This part closes a fan's round outlet and turns at 5 rpm to make the air stream sweep. Datum: its axis at the cabinet's face, z forward.

The outlet's radius is 163 mm. Six fixed arms lie behind, with fronts at z −16 and stop pads at z −12 from radius 152 mm outward. The part turns on a spigot 12 mm across. A flange track, radius 17 to 20 mm, carries it at z −10. A washer of 10 mm radius presses on it at z −6 with 31 N, and it must slip between the two when a hand holds it. A cap of 41.5 mm radius covers the middle down to z −4.

The air must leave at a slant of at least 10 degrees. No gap may admit a 12 mm probe. It lifts off for cleaning. Make 100,000 a year.

The slant comes from 31 slats, 14 mm deep and leaning 12 degrees. At a pitch of 9.75 mm and a thickness of 1.5 mm they leave gaps of 8.25 mm, too narrow for the probe. The lean shifts each slat by only 3 mm over its depth, so the slats do not overlap along the axis. The mould can open straight, with a tooth of its core behind each slat.

It is one PP moulding. Five waved cross ribs tie the long thin slats together. A channel-shaped rim, 320 mm across, stiffens the edge and leaves about 3 mm to the outlet. In the middle a recess of 45.5 mm radius takes the cap with 4 mm to spare. Its collar has a 12.4 mm bore, free on the spigot, with a 1 mm lead-in that helps the user put it back.

CAD program (build123d, mm):

```python
"""Louver."""

from functools import cache
from math import radians, tan
from build123d import *

WALL = 2
RIB = 1.4
RIB_DRAFT = 0.6
PLAY = 0.2
RIB_SLOPE = tan(radians(RIB_DRAFT))
LOUVER_R, RIM_R, RING_R, RECESS_R, LOUVER_WALL = 160, 153, 51, 45.5, 1.6
SLATS, SLAT_PITCH, SLAT_T, SLAT_BEND, SLAT_POSE = 31, 9.75, 1.5, 380, 21.5
CROSS_RIBS, CROSS_STEP, CROSS_BEND, CROSS_POSE = 5, (-15, 50), 225, 2
LOUVER_FRONT, LOUVER_BACK, LOUVER_SKIRT, LOUVER_SEAT, SLAT_LEAN, LEE_W = 4, -10, -4, -6, 12, 1.6
SLAT_SHIFT = (LOUVER_FRONT - LOUVER_BACK) * tan(radians(SLAT_LEAN))
SPIGOT_D = 12
LEAD_IN = 1
LOUVER_BORE = SPIGOT_D + 2 * PLAY
CUT = Mode.SUBTRACT


def rod(d, start, end, mode=Mode.ADD):
    """A cylinder along z."""
    with Locations((0, 0, (start + end) / 2)):
        Cylinder(d / 2, abs(end - start), mode=mode)


def waved(section, bend, sweep):
    """Sections in the xz plane, carried along an S-curve through the origin."""
    halves = [[revolve(face, Axis((side * bend, 0, 0), (0, 0, -1)), sweep, mode=Mode.PRIVATE) for side in (1, -1)] for face in section.faces()]
    return Part([(upper + lower).solid() for upper, lower in halves])


def strip(front, back):
    """A section through the louver's depth: from and to at its front, and at its back."""
    Polygon((back[0], LOUVER_BACK), (back[1], LOUVER_BACK), (front[1], LOUVER_FRONT), (front[0], LOUVER_FRONT), align=None)


def slat_row(front, back):
    """That section along every slat."""
    with BuildSketch(Plane.XZ) as row:
        with GridLocations(SLAT_PITCH, 1, SLATS, 1):
            strip(front, back)
    return Rot(Z=SLAT_POSE) * waved(row.sketch, SLAT_BEND, 30)


@cache
def lee():
    """The wedges behind the inclined slats, which the mould's core forms."""
    return slat_row((0, LEE_W), (-SLAT_SHIFT, LEE_W + 1))


def ties(front, back):
    """Cross ribs and the linings of rim and hub ring, grown by so much at their front and back."""
    half = LOUVER_WALL / 2
    with BuildSketch(Plane.XZ) as section:
        strip((-half - front, half + front), (-half - back, half + back))
    cross_rib = Rot(Z=90 + CROSS_POSE) * waved(section.sketch, CROSS_BEND, 50).mirror(Plane.YZ)
    with BuildPart() as frame:
        with Locations(*[Vector(CROSS_STEP) * (k - CROSS_RIBS // 2) for k in range(CROSS_RIBS)]):
            add(cross_rib)
        add(slat_field(), mode=Mode.INTERSECT)
        with BuildSketch(Plane.XZ):
            strip((RIM_R - front, RIM_R + 1), (RIM_R - back, RIM_R + 1))
            strip((RING_R - 1, RING_R + front), (RING_R - 1, RING_R + back))
        revolve()
    return frame.part


def slat_field():
    """The ring that the slats fill."""
    with BuildPart() as field:
        rod(2 * RIM_R + 1, LOUVER_BACK, LOUVER_FRONT)
        rod(2 * RING_R - 1, LOUVER_BACK, LOUVER_FRONT, CUT)
    return field.part


lean, under, floor = (LOUVER_FRONT - LOUVER_BACK) * RIB_SLOPE, LOUVER_FRONT - WALL, LOUVER_BACK + WALL
rim, ring, bore, half = RIM_R + 0.7, RING_R - 0.7, LOUVER_BORE / 2, SLAT_T / 2
slats = slat_row((-half, half), (-half - SLAT_SHIFT, half - SLAT_SHIFT)) & slat_field()
# In the slats' lee the ties are drafted the other way
pads = ties(2 * lean + PLAY, lean + PLAY) & lee()
with BuildPart() as louver:
    add(ties(0, lean))
    with BuildSketch(Plane.XZ) as rings:
        # Channel rim
        Polygon((rim, LOUVER_FRONT), (rim, LOUVER_BACK), (RIM_R + LOUVER_WALL - lean, LOUVER_BACK), (RIM_R + LOUVER_WALL, under),
                (LOUVER_R - LOUVER_WALL, under), (LOUVER_R - LOUVER_WALL + lean, LOUVER_SKIRT), (LOUVER_R + lean, LOUVER_SKIRT),
                (LOUVER_R, LOUVER_FRONT), align=None)
        # Hub ring, recess and bearing collar
        Polygon((ring, LOUVER_FRONT), (ring, LOUVER_BACK), (RING_R - RIB + lean, LOUVER_BACK), (RING_R - RIB, under),
                (RECESS_R + RIB, under), (RECESS_R + RIB - lean, LOUVER_BACK), (bore + LEAD_IN, LOUVER_BACK),
                (bore, LOUVER_BACK + LEAD_IN), (bore, LOUVER_SEAT), (bore + 2.5, LOUVER_SEAT), (bore + 3, floor),
                (RECESS_R - lean, floor), (RECESS_R, LOUVER_FRONT), align=None)
        fillet([v for v in rings.vertices().group_by(Axis.Y)[-1] if not RECESS_R + 1 < v.X < LOUVER_R - 1], 1)
    revolve()
    add([slats, pads])

result = louver.part
```
